The front leg of each of our robot's side hoops comes down at a slant and ends open. Something has to finish it.

Datum: the point where the leg's centre line meets the flat steel frame that it stands on. The leg is steel tube, 34.9 mm fore and aft by 20.6 across, with a 1.2 wall and 2 mm corner radii, and leans back 15 degrees from the vertical. Behind it a rail of steel tube, 41.3 high and 20.6 across, lies on the frame and is welded against the leg's rear face, right down to the frame. The finished deck lies 6.0 above the frame, and the gap round the leg is filled with sealant. Soup and cleaning water stand there, and none may get into the tube. The joint with the tube should stay above the deck, where it can be ground smooth.

Each leg passes down 150 N at worst. The look should be of one unbroken leg. 400 a year.

Water standing at the foot decides this one: a solid end can't fill up. So the foot is a short block of steel bar with the tube's own outline, 34.9 x 20.6 mm with 2 mm corners, welded on and ground flush so that the leg looks unbroken.

One end is sawn square to meet the tube. The other is mitred at 15 degrees and stands flat on the frame.

It is 12 mm long on its centre line. Because of the slant, the joint with the tube lies lowest on one side, at 12 x cos 15 - 17.5 x sin 15 = 7.1 mm above the frame. That is 1 mm clear of the deck, so sealant touches only solid metal. The weld can be reached at the front and on both flanks, but the rail covers it at the rear, so foot and tube are welded and ground before the rail goes on. Strength doesn't matter: 150 N on some 700 mm² is nothing.

The model, in build123d:

```python
"""Bow foot. Closes the lower end of the hoop's front leg (the bow) and stands flat on the steel frame.
Origin: middle of its sole, which is the datum. z runs up along the leg, so the sole is drawn 15 degrees off level."""

from build123d import *

TUBE_H = 34.925
TUBE_W = 20.637
TUBE_R = 2
BOW_ARCS = [(160, 42), (515, 21), (1900, 12)]
BOW_FOOT_L = 12
BOW_LEAN = 90 - sum(angle for _, angle in BOW_ARCS)

with BuildPart() as foot:
    with BuildSketch():
        RectangleRounded(TUBE_W, TUBE_H, TUBE_R)
    extrude(amount=BOW_FOOT_L, both=True)
    split(bisect_by=Plane.XY.rotated((-BOW_LEAN, 0, 0)))

result = foot.part
```
